Two slots in the printer let a moving blade through while holding back hot nitrogen and powder. Each is shut by two soft lips that meet on a seam. This part is the backbone of one lip: it lies between a silicone sponge and the wave spring that pushes it.

Measured from the seam, the lip has 13 mm up to a fixed rib. In that space lie a 0.5 mm PTFE tape, the sponge (9 mm free, 8 mm as fitted), this part and the spring. The spring is 7 mm high when free and gives 33 N at 3 mm. It has 8 waves of 52 mm and is 6 mm wide. The channel is 8 mm deep and 423 mm long, and the lip must follow its spring freely in it.

Expect up to about 175 °C, dry, with fine nylon powder. The lip is drawn out lengthwise when it is renewed. 6,000 a year.

The spring presses only at its crests, 52 mm apart, while the sponge needs an even push along the whole seam. A stiff strip between them spreads the load.

It is 1.5 mm thick, which is what 13 − 0.5 − 8 − 3 mm leaves. That is stiff enough: at 33 N / 416 mm = 0.08 N/mm it sags 0.08 × 52⁴ / (384 × 193,000 × 2.1) = 0.004 mm between crests, against 1 mm of squeeze in the sponge.

The width is 7.5 mm in a channel 8 mm deep, and the length 422 mm in 423 mm. So it has 0.25 mm free at each side and 0.5 mm at each end, and can move with the spring.

The strip is laser-cut from 304 sheet and passivated. Stainless steel stands the heat without paint, which could flake into the powder, and the spring can be spot-welded to it. It gets one spot only, at a middle crest: squeezed from 7 to 3 mm it grows about 15 mm longer, and a second weld would hinder that. The sponge is bonded to the other face.

CAD program (build123d, mm):

```python
"""Lip carrier."""

from build123d import *

GAP = 0.5  # the strip's play: in all across the channel, and at each end
LIP_T = 8
LIP_FACING_T = 0.5
LIP_W = 8
LIP_CARRIER_T = 1.5
LIP_SPRING_H = 3
LIP_ROOM = LIP_FACING_T + LIP_W + LIP_CARRIER_T + LIP_SPRING_H
CASE_TOP = -20
PEEK_WASHER_T = 3
SLEEVE_TOP = CASE_TOP + PEEK_WASHER_T
SLOT_END = -420
SLOT_SEAL_Z = (SLOT_END - 20, SLEEVE_TOP)
LIP_L = SLOT_SEAL_Z[1] - SLOT_SEAL_Z[0]
X, Y, Z = Vector(1, 0, 0), Vector(0, 1, 0), Vector(0, 0, 1)


def about(middle, width):
    return middle - width / 2, middle + width / 2


def outline(points):
    """A polygon; a third number rounds that corner."""
    with BuildSketch(mode=Mode.PRIVATE) as sketch:
        Polygon(*[p[:2] for p in points], align=None)
        for u, v, radius in (p for p in points if len(p) == 3):
            fillet(sketch.vertices().sort_by_distance((u, v, 0))[0], radius)
    return sketch.sketch


def oblong(across, up, radius=0):
    points = [(across[0], up[0]), (across[1], up[0]), (across[1], up[1]), (across[0], up[1])]
    return outline([(*p, radius) for p in points] if radius else points)


def prism(axis, sketch, span, mode=Mode.ADD):
    """Extrudes a sketch over a span of x (drawn in y, z), of y (in x, z) or of z (in x, y)."""
    plane, way = {"x": (Plane.YZ, X), "y": (Plane.XZ, Y), "z": (Plane.XY, Z)}[axis]
    extrude(Pos(way * min(span)) * (plane * sketch), max(span) - min(span), dir=way, mode=mode)


def block(x, y, z, mode=Mode.ADD):
    prism("z", oblong(x, y), z, mode)


back = LIP_ROOM - LIP_SPRING_H
with BuildPart() as carrier:
    block((back - LIP_CARRIER_T, back), about(0, LIP_T - GAP), about(0, LIP_L - 2 * GAP))

result = carrier.part
```
